Design the control panel that closes the front of a benchtop robot's base. The operator stands over it and may hit the stop button with 100 N.

Datum: middle of the width, front ends of the base sides, their lower edge (mm).
- End plates close it at 225 left and right. Each holds it by three M4 screws, at 20 ahead and 113 up, 63 and 78, 43 and 13.
- The base's top is at 120; work passes over at 159.
- The harness fixes these places across: 19 mm push buttons at 12, 62 and 162 right; a 16 mm stop button at 112 right. They reach up to 34 behind the wall's outer face.
- Low on the front: a snap-in mains rocker, cut-out 28 x 22, at 128 right and 32 up; a 15-pin D-sub socket, shell size E, at 129 left and 29 up.
- An M4 earth stud in the underside, 90 right and 20 ahead.

Glue may drip from above. 600 a year.

One constant profile, 450 long, suits an extrusion in 6063-T6. The three screw ports are part of the section, so the ends only need M4 threads.

The operator looks down, so the buttons sit on a face that slopes at 32 degrees, 25 down from its upper edge. The rocker and socket are on an upright face below. The nose overhangs that face by 20, so drops that fall freely miss the rocker. Glue that runs down the nose would not: the underside falls by 10 toward the face and would lead it to the mains rocker. So the section has a drip rib under the nose, 2 thick, from 63 to 65 ahead and down to 57 up. The glue drops from it at least 13 ahead of the face, and the rocker stands out by less than 8. The back is open, which leaves room for the switch bodies and their leads.

The wall is 3 thick. Across the 55 mm slope, 100 N gives 100 x 55 / 4 = 1,375 N mm. A strip 55 wide, less the 16.5 hole, has 58 mm³, so the stress is about 24 MPa.

Work that reaches out over the slope covers the stop button. The button's head reaches about 132 up, which leaves 27 under the work at 159, too little for a hand. So the robot needs a second stop button, wired in series with this one. Its lead enters through an M12 gland in the upright face, 62 right and 32 up, away from the rocker's mains leads.

The designer of the base sides is asked to carry that button in a box on a bracket, from the right side's outer slots near the front. It faces up, 300 right of the middle, and takes the same 100 N. Work that fits between the columns reaches 230 at most, which leaves 70 to the button's middle, enough for a hand. The harness's designer is asked for the two-core lead. Until the second button is fitted, the robot must not run work that covers the first.

The cut-outs in the upright face are milled with the panel on its back. The patch round the earth stud is masked for anodising, because the oxide would insulate it.

CAD program (CadQuery, mm):

```python
"""Front panel."""

import math
import cadquery as cq

CORE = {3: 2.5, 4: 3.3, 5: 4.2, 6: 5, 8: 6.8}
BASE_HALF = 230
SIDE_H = 120
PANEL_WALL, PANEL_FLAT, PANEL_NOSE, PANEL_FACE, PANEL_LOW, PANEL_SLOPE = 3, 23, 70, 50, 6, 32
END_CAP_T = 5
PANEL_HALF = BASE_HALF - END_CAP_T
PANEL_PORTS = [(-20, 113), (-63, 78), (-43, 13)]
DRIP_RIB = [(-63, 57), (-63, 62), (-65, 62), (-65, 57)]  # rooted in the nose's underside, keeps glue off the rocker
BUTTON_X, STOP_X, BUTTON_DOWN, BUTTON_D, STOP_D = (12, 62, 162), 112, 25, 19, 16
ROCKER_X, ROCKER_Z, ROCKER_CUT = 128, 32, (28, 22)
SOCKET_X, SOCKET_Z, SOCKET_PITCH, JACK_HOLE = -129, 29, 25, 3.1  # D-sub, shell size E
GLAND_AT, GLAND_HOLE = (62, 32), 12.5  # M12 gland for the second stop button's lead
SLOPE_IN = (0, math.sin(math.radians(PANEL_SLOPE)), -math.cos(math.radians(PANEL_SLOPE)))
PANEL_EARTH = (90, -20)


def outline(points):
    """A polygon; a third number rounds that corner."""
    shape = cq.Sketch().polygon([p[:2] for p in points + points[:1]])
    for x, y, radius in (p for p in points if len(p) == 3):
        shape.reset().vertices(cq.selectors.NearestToPointSelector((x, y, 0))).fillet(radius)
    return shape.reset()


def end_plane(x=-PANEL_HALF):
    """A workplane across the extrusion."""
    return cq.Workplane("YZ", origin=(x, 0, 0))


def face_plane():
    """A workplane on the inside of the panel's upright face."""
    return cq.Workplane("XZ", origin=(0, PANEL_WALL - PANEL_FACE, 0))


def d_window(x, y, pitch):
    """The cut-out for a D-sub socket behind the panel, IEC 60807-3."""
    window = face_plane().center(x, y).rect(pitch - 4.5, 11.4).extrude(PANEL_WALL).edges("|Y").fillet(2.5)
    jacks = (
        face_plane()
        .pushPoints([(x + k * pitch / 2, y) for k in (-1, 1)])
        .circle(JACK_HOLE / 2)
        .extrude(PANEL_WALL)
    )
    return window.union(jacks)


def panel_outline(rear=0):
    nose_top = SIDE_H - (PANEL_NOSE - PANEL_FLAT) * math.tan(math.radians(PANEL_SLOPE))
    return outline([(rear, PANEL_LOW), (rear, SIDE_H), (-PANEL_FLAT, SIDE_H, 5), (-PANEL_NOSE, nose_top, 8), (-PANEL_NOSE, 64, 8), (-PANEL_FACE, 54, 6), (-PANEL_FACE, PANEL_LOW, 4)])


def panel_extrusion():
    length = 2 * PANEL_HALF
    wall = panel_outline(10).wires().offset(-PANEL_WALL, mode="s").reset()
    body = end_plane().placeSketch(wall).extrude(length)
    for (y, z), (dy, dz) in zip(PANEL_PORTS, ((0, 1), (-1, 0), (-1, -1))):
        body = body.union(
            end_plane()
            .center(y + 2.5 * dy, z + 2.5 * dz)
            .rect(9 + 5 * abs(dy), 9 + 5 * abs(dz))
            .extrude(length)
            .edges("|X")
            .fillet(3)
        )
    body = body.intersect(end_plane().placeSketch(panel_outline()).extrude(length))
    body = body.union(end_plane().polyline(DRIP_RIB).close().extrude(length))
    return body.cut(end_plane().pushPoints(PANEL_PORTS).circle(CORE[4] / 2).extrude(length))


def slope_holes(xs, d):
    """Holes through the sloping wall, BUTTON_DOWN below its upper corner."""
    origin = (0, -PANEL_FLAT + BUTTON_DOWN * SLOPE_IN[2], SIDE_H - BUTTON_DOWN * SLOPE_IN[1])
    return (
        cq.Workplane(cq.Plane(origin=origin, xDir=(1, 0, 0), normal=SLOPE_IN))
        .pushPoints([(x, 0) for x in xs])
        .circle(d / 2)
        .extrude(PANEL_WALL + 1)
    )


panel = panel_extrusion()

# Threads in both ends of the extrusion's screw ports
panel = panel.cut(end_plane().pushPoints(PANEL_PORTS).circle(4 / 2).extrude(13))
panel = panel.cut(end_plane(PANEL_HALF).pushPoints(PANEL_PORTS).circle(4 / 2).extrude(-13))

panel = panel.cut(slope_holes(BUTTON_X, BUTTON_D + 0.5))
panel = panel.cut(slope_holes([STOP_X], STOP_D + 0.5))

panel = panel.cut(
    face_plane().center(ROCKER_X, ROCKER_Z).rect(*ROCKER_CUT).extrude(PANEL_WALL).edges("|Y").fillet(2.2)
)
panel = panel.cut(d_window(SOCKET_X, SOCKET_Z, SOCKET_PITCH))
panel = panel.cut(face_plane().center(*GLAND_AT).circle(GLAND_HOLE / 2).extrude(PANEL_WALL))

# the earth stud, in a patch that is masked for anodising
panel = panel.cut(cq.Workplane("XY", origin=(*PANEL_EARTH, PANEL_LOW)).circle(4 / 2).extrude(PANEL_WALL))

result = panel
```
